Each free front wheel of a toy car turns with a short pin in a plastic bearing. Measure outward from the bearing's inner end, in mm.

- Bearing: bore 2.12, from 0 to 5.1, with 0.2 lead-ins. The pin is pushed in from the inner end.
- Wheel hub: ABS, pressed on from outside. Its face is at 5.3, its bore is 1.98 and ends at 11.0.
- Above the inner end, the beam that holds the bearing passes 2.1 over the pin's axis.
- Loads: 0.15 N from the floor at 8.7, and a child's 30 N pull on the wheel, which must not draw the pin out.
- Indoor use; it mustn't rust in a damp cupboard.
- Yearly need: 60,000.

At 60,000 a year a pin with a head is quickest made from wire. It is cold-headed steel, 2 mm in diameter, knurled where the hub grips and plated against rust.

The head keeps the pin in its bearing. It is 3.6 mm across, which passes under the beam with 0.3 mm to spare, and 1 mm thick. It takes about 3.1 mm of wire, or 1.5 diameters, so one blow forms it. Under a 30 N pull it presses on about 5.2 mm² of plastic with 6 MPa.

The shank is 11.1 mm long. With its end at the bottom of the hub's bore, the head stands 0.1 mm off the bearing and the hub 0.2 mm, so the wheel has 0.3 mm of end play. Bending is slight: 0.15 N at 3.6 mm gives under 1 MPa. Tip and head have 0.3 mm chamfers; the one at the tip leads it into bearing and hub.

The part in FreeCAD (millimetres):

```python
"""Front pin. Its head keeps it in the front beam. Knurled under the hub; drawn smooth.
z runs outward from the head's underside, which lies 0.1 inward of the bearing's inner end; AXLE_END and INNER_BEARING_X count from the car's middle"""

import FreeCAD as App
import Part
from FreeCAD import Vector

PLAY = 0.1  # between the head and the bearing's inner end
AXLE_D = 2
AXLE_END = 26.5
INNER_BEARING_X = 15.5

FRONT_PIN_X = INNER_BEARING_X - PLAY
FRONT_PIN_L, PIN_HEAD_D, PIN_HEAD_H, POINT = AXLE_END - FRONT_PIN_X, 3.6, 1, 0.3

head = Part.makeCylinder(PIN_HEAD_D / 2, PIN_HEAD_H, Vector(0, 0, -PIN_HEAD_H))
pin = head.fuse(Part.makeCylinder(AXLE_D / 2, FRONT_PIN_L)).removeSplitter()
rims = sorted([e for e in pin.Edges if isinstance(e.Curve, Part.Circle)], key=lambda e: e.CenterOfMass.z)
pin = pin.makeChamfer(POINT, [rims[0], rims[-1]])

result = pin
Part.show(result)
```
